A hollow shaft is wanted to link a frameless motor to its reducer, with cables passing through on a standing tube 24 mm across. z = 0 is the reducer's rear face. The reducer's input ends at z = 6: 44 mm outside, 29 mm bore, six M3 threads on a 37 mm circle. The magnet ring has a 45 mm bore, sits at z = 13 to 23 and is glued. A 30 x 42 x 7 mm bearing sits at z = 29 to 36. Brake hub and encoder ring follow between z = 40 and 57, both with a 30 mm bore and a flat 14.4 mm from the axis. Torque peaks at 2 N m, speed at 2,400 rpm. The input screws must stay reachable with the magnets on. Two per robot: 800 a year.

Torque hardly matters here: 2 N m on a 30 / 26 mm tube is less than 1 MPa. Fits and access set the shape. A 26 mm bore clears the tube by 1 mm all round and leaves the tail a 2 mm wall. C45 expands like the bearing, so the press fit holds when the motor warms. Turned from bar, all seats share one axis.

A 28.97 mm pilot centres the shaft in the reducer's input, and a 48 mm flange bears on it and stops the magnet ring. The ring's seat is 44.95 mm, with room for glue. The six screws lie inside that seat: 6 mm counterbores run forward from the tail side through the hub, so a key reaches the heads with the magnets on. They leave 1 mm of metal under the seat. Behind the bearing the tail drops to 29.95 mm, so brake and encoder slide on, and one milled flat drives both.

CAD program (build123d, mm):

```python
"""Rotor shaft 68."""

import math
from collections import namedtuple
from build123d import *

SLIP = 0.03
BOND = 0.05
LEAD_IN, EDGE = 0.5, 0.3  # chamfers of seats and of turned edges
PITCH = {2.5: 0.45, 3: 0.5, 4: 0.7, 5: 0.8, 6: 1}
CLEAR = {2.5: 2.9, 3: 3.4, 4: 4.5, 5: 5.5, 6: 6.6, 8: 9}
SINK = {3: 6, 4: 8, 5: 9, 6: 11}
Holes = namedtuple("Holes", "face spots d depth kind fine", defaults=("drill", None))


def circle_of(pcd, count, start=0):
    return [(pcd / 2 * math.cos(a), pcd / 2 * math.sin(a)) for a in (math.radians(start + 360 * k / count) for k in range(count))]


def top(z):
    return Pos(0, 0, z)


DRIVE_BORE = 29
DRIVE_PCD = 37
DRIVE_SCREWS = 6
DRIVE_REACH = 6
Motor = namedtuple("Motor", "od stack case")
MOTOR_68 = Motor(68, 10, 73)
STACK_AT = 13
CASE_END = 15
ROTOR_SEAT, ROTOR_FLANGE, ROTOR_NECK, TAIL, TAIL_BORE, TAIL_FLAT = 45, 48, 33, 30, 26, 14.4
BRAKE_T = 13
ENCODER_T = 8
TAIL_BEARING = (TAIL, 42, 7)
WAVE_WASHER = (35, 41.6, 0.5, 2)  # bore, outside, sheet, height as fitted


def section(points):
    """A half section for a revolve about z, from (diameter, z) corners."""
    return Face(Wire.make_polygon([(d / 2, 0, z) for d, z in points]))


def broken(points, size=EDGE):
    """The same corners with a chamfer on each square outside one; a corner may name its own size as a third number."""
    points = [p for p, q in zip(points, points[1:] + points[:1]) if p[:2] != q[:2]]
    corners = [Vector(p[0] / 2, p[1]) for p in points]
    sense = sum(a.cross(b).Z for a, b in zip(corners, corners[1:] + corners[:1]))
    out = []
    for k, p in enumerate(corners):
        a, b, cut = corners[k - 1] - p, corners[(k + 1) % len(corners)] - p, (*points[k], size)[2]
        if cut and p.X > 0 and abs(a.dot(b)) < 1e-6 and b.cross(a).Z * sense > 0 and min(a.length, b.length) > 2.4 * cut:
            out += [(2 * q.X, q.Y) for q in (p + a.normalized() * cut, p + b.normalized() * cut)]
        else:
            out.append(points[k][:2])
    return out


def drilled(h):
    """Diameter and depth that the drill leaves."""
    if h.kind.startswith("tap"):
        pitch = h.fine or PITCH[h.d]
        return h.d - pitch, h.depth + 3.5 * pitch * (h.kind == "tap")
    return (h.d - 0.2, h.depth + 1.5) if h.kind == "ream" else (h.d, h.depth)


def holes(*sets):
    """The room that sets of holes take; threads are plain, at their major diameter."""
    cutters = []
    for h in sets:
        d, depth = drilled(h)
        foot = [(d, -h.depth), (d, -depth), (0, -depth - 0.18 * d)] if h.kind in ("tap", "ream") else [(0, -h.depth)]
        one = Solid.revolve(section([(0, 0), (h.d, 0), (h.d, -h.depth), *foot]), 360, Axis.Z)
        cutters += [h.face * Pos(x, y) * one for x, y in h.spots]
    return cutters


def seat(s):
    """The room of a stepped seat, with a lead-in at each step."""
    corners, z = [(0, 1), (s.steps[0][0] + 2 * LEAD_IN, 1)], 0
    for d, depth in s.steps:
        corners += [(d + 2 * LEAD_IN, z), (d, z - LEAD_IN), (d, -depth)]
        z = -depth
    return s.face * Solid.revolve(section(corners + [(0, z)]), 360, Axis.Z)


def machine(seats=(), sets=()):
    """Cuts seats and holes into the part that is being built."""
    for s in seats:
        add(seat(s), mode=Mode.SUBTRACT)
    for h in sets:
        add(holes(h), mode=Mode.SUBTRACT)


def turned(profile, *sets):
    with BuildPart() as piece:
        revolve(section(profile), Axis.Z)
        machine(sets=sets)
    return piece.part


def with_flats(profile, flats, *sets):
    with BuildPart() as shaft:
        add(turned(profile, *sets))
        for high, start, end in flats:
            with Locations((high, 0, start)):
                Box(5, 30, end - start, align=(Align.MIN, Align.CENTER, Align.MIN), mode=Mode.SUBTRACT)
    return shaft.part


def case_length(m):
    return STACK_AT + m.stack + CASE_END


def tail_race(m):
    """Where the tail bearing begins. Its outer ring floats, and a wave washer behind it takes out its play."""
    return case_length(m) - WAVE_WASHER[3] - TAIL_BEARING[2]


def rotor_profile(m):
    pilot, hub, race, end = DRIVE_BORE - SLIP, STACK_AT + m.stack, tail_race(m), case_length(m) + BRAKE_T + ENCODER_T - 2
    return broken([(TAIL_BORE, DRIVE_REACH - 4), (pilot, DRIVE_REACH - 4), (pilot, DRIVE_REACH), (ROTOR_FLANGE, DRIVE_REACH), (ROTOR_FLANGE, STACK_AT), (ROTOR_SEAT - BOND, STACK_AT), (ROTOR_SEAT - BOND, hub),
                   (ROTOR_NECK, hub), (ROTOR_NECK, race), (TAIL + 0.01, race), (TAIL + 0.01, case_length(m) - 1), (TAIL - BOND, case_length(m) - 0.5), (TAIL - BOND, end), (TAIL_BORE, end)])


def rotor_holes(m):
    """The counterbores run through the hub, inside the magnet ring, so that a key reaches the screws with the magnets on, as long as the tail bearing is off."""
    spots, head = circle_of(DRIVE_PCD, DRIVE_SCREWS), STACK_AT - 3.2
    return [Holes(top(tail_race(m)), spots, SINK[3], tail_race(m) - head, "sink"), Holes(top(head), spots, CLEAR[3], head - DRIVE_REACH)]


def rotor_flats(m):
    return [(TAIL_FLAT, case_length(m) + 1, case_length(m) + BRAKE_T + ENCODER_T - 2)]


result = with_flats(rotor_profile(MOTOR_68), rotor_flats(MOTOR_68), *rotor_holes(MOTOR_68))
```
